A driverless vehicle charges by stopping over a floor dock, whose sprung domed pads stand 11 mm high and press up against two contacts on the vehicle's underside. Design that contact, 48 a year. Its face should be 10 mm above the floor, and the vehicle drives onto the pad from the side. It carries 10 A at up to 58.4 V. It hangs from a 12 mm steel plate whose underside is 35 mm above the floor, in an insulating bush with an 8.2 mm bore and a 5 mm flange under the plate. Above the plate come a 3 mm insulating washer, an M8 nut 4 high, a 1 mm cable terminal and a lock nut 9.2 high. Floors are dusty but dry.

The face has to stay conductive and free of rust while pads rub across it, and the part needs a thread. Free-cutting brass does all of that, turned in one piece from bar, so there is no joint in the current's path.

The head is 26 mm across and 20 high, which fills the space from the contact face to the bush's flange. Its lower edge has a 2 mm chamfer. A pad 11 mm high meets the slope 1 mm up and is pressed down instead of being caught. A face 22 mm across is left, so the vehicle may stop some millimetres off.

The M8 stud is 36 mm long. It passes flange, plate, washer, nuts and terminal, and ends 1.8 mm above the lock nut. Only the last 19 mm are threaded, so a plain shank sits in the bush. At 10 A the stud carries about 0.3 A/mm².

CAD program (FreeCAD, mm):

```python
"""Charge contact. Its face lies on z = 0, which is 10 mm above the floor, and the stud points up."""

import math

import FreeCAD as App
import Part
from FreeCAD import Vector

CONTACT_D = 26
CONTACT_H = 20
CONTACT_STUD = 36


def chamfered(points):
    """A turned section's corners (radius, z); a corner's third value is its chamfer."""
    out = []
    for before, p, after in zip(points[-1:] + points[:-1], points, points[1:] + points[:1]):
        for q in (before, after) if len(p) == 3 else (None,):
            out.append(p if q is None else tuple(p[i] + (q[i] - p[i]) * p[2] / math.dist(p[:2], q[:2]) for i in (0, 1)))
    return out


def section(points):
    corners = [Vector(r, 0, z) for r, z in chamfered(points)]
    return Part.Face(Part.makePolygon(corners + corners[:1]))


CONTACT_TOP = CONTACT_H + CONTACT_STUD
CHARGE_CONTACT = [(0, 0), (CONTACT_D / 2, 0, 2), (CONTACT_D / 2, CONTACT_H, 0.5), (4, CONTACT_H), (4, CONTACT_TOP, 0.8), (0, CONTACT_TOP)]

contact = section(CHARGE_CONTACT).revolve(Vector(0, 0, 0), Vector(0, 0, 1), 360)

result = contact
Part.show(result)
```
